The arm of a rescue robot stands on a low turret with the yaw gearbox inside. Its front is open and needs a cover that keeps stones and fingers away from the drive.

Measured from the deck and the turret's middle:
- two side walls, 8 mm thick and 35 mm high, with their middles 56 mm to either side;
- M3 threads in the front edges of those walls, at heights of 9 and 26 mm;
- a 6 mm top plate on the walls, flush with them in front and as wide as they are;
- screw heads of the gearbox about 4 mm behind the opening;
- the gearbox's case, which is closed toward the opening, so that no moving part lies bare there.

The cover carries no load, but gets knocked. A fitter must be able to take it off to reach the worm's front bearing. Two a year.

Nothing loads this cover, so a flat plate is enough. I laser-cut it from 2 mm 6061, which stands a knock and needs no bending. A flat back also keeps clear of the screw heads 4 mm behind it.

It is 120 mm wide, to the outer faces of the walls. It is 41 mm high, so it also hides the edge of the top plate: 35 + 6. The corners have a 2 mm radius.

Four 3.4 mm holes at ±56 mm, 9 and 26 mm up, match the walls' M3 threads. The 0.4 mm of play is enough for laser-cut holes, so nothing is drilled afterwards. Two upright windows, 9 by 19 mm, are cut in the same pass. Stones under 9 mm and a slim fingertip can get through them, but they meet only the gearbox's closed case and reach no moving part. Tumbling takes the sharp edges off.

The part in build123d (millimetres):

```python
"""Turret front, lying on its back: X runs across from the turret's middle, Y up from the deck, and z = 0 lies on the walls."""

from build123d import *

CLEAR = {3: 3.4, 4: 4.5, 5: 5.5, 6: 6.6, 8: 9}  # ISO 273 medium
WALL_T = 8
PANEL_T = 2
TURRET_Y = 52
TURRET_H = 35
TURRET_TOP_T = 6


def circles(points, diameter):
    with Locations(*points):
        Circle(diameter / 2, mode=Mode.SUBTRACT)


def windows(points, width, height, radius=4):
    with Locations(*points):
        RectangleRounded(width, height, radius, mode=Mode.SUBTRACT)


TURRET_TOP = TURRET_H + TURRET_TOP_T
COVER_SCREWS = [(y, z) for y in (-TURRET_Y - WALL_T / 2, TURRET_Y + WALL_T / 2) for z in (9, 26)]

with BuildPart() as plate:
    with BuildSketch():
        RectangleRounded(2 * (TURRET_Y + WALL_T), TURRET_TOP, 2, align=(Align.CENTER, Align.MIN))
        windows([(-11, 19), (11, 19)], 9, 19, 3)
        circles(COVER_SCREWS, CLEAR[3])
    extrude(amount=PANEL_T)

result = plate.part
```
